- Carries the slewing bearing of a 1.2 t excavator on top of a round pedestal.
- Datum: slewing axis.
- Below: pedestal tube, 273 mm outside and 254 mm inside.
- Above: the bearing's fixed outer ring, bore 300 mm, with six M16 threads on a 350 mm circle. It needs a flat seat and centring. The turning inner ring's underside is 6.1 mm higher than the outer ring's.
- Through the middle: a rotary joint whose hose fittings reach 91 mm from the axis.
- A guard circles the bearing at 215 mm radius.
- Loads: tipping moment 10 kNm, slewing torque 3.6 kNm.
- Outdoors, muddy; 600 a year.

The bearing wants a flat seat, but welding a flange to a tube pulls it out of flat. So I start from 19.05 mm S355 plate, laser cut, and face it after welding. Four 9 mm holes on a 236 mm circle, inside the pedestal's bore, hold the work down for that cut.

Facing takes the outer area down to 15.9 mm and leaves a raised disc of 299.8 mm diameter, 3.2 mm high. The bearing's 300 mm bore centres on it, and the turning inner ring still clears it by 2.9 mm.

The 400 mm outside leaves 16 mm of plate beyond each 17.5 mm bolt hole and stays inside the guard. The 210 mm bore lets the rotary joint's fittings pass with 14 mm to spare.

At 10 kNm the worst bolt sees 4 x 10/(6 x 0.35) = 19 kN, about 120 MPa in an M16.

The model, in CadQuery:

```python
"""Pedestal flange."""

import cadquery as cq

P16 = 15.88
P19 = 19.05
FLANGE_Z = 358
OUTER_PCD = 350
SLEW_BOLT = 16
RACE_D = 300
RACE_BORE = 210

faced = True

flange = (
    cq.Workplane("XY", origin=(0, 0, FLANGE_Z))
    .circle(400 / 2)
    .circle(RACE_BORE / 2)
    # hold the flange while it is faced
    .polarArray(236 / 2, 45, 360, 4)
    .circle(9 / 2)
    .polarArray(OUTER_PCD / 2, 0, 360, 6)
    .circle((SLEW_BOLT + 1.5) / 2)
    .extrude(P19)
)

if faced:  # leaves a spigot for the bearing's outer ring
    flange = flange.cut(
        cq.Workplane("XY", origin=(0, 0, FLANGE_Z + P16))
        .circle(410 / 2)
        .circle((RACE_D - 0.2) / 2)
        .extrude(P19)
    )

result = flange
```
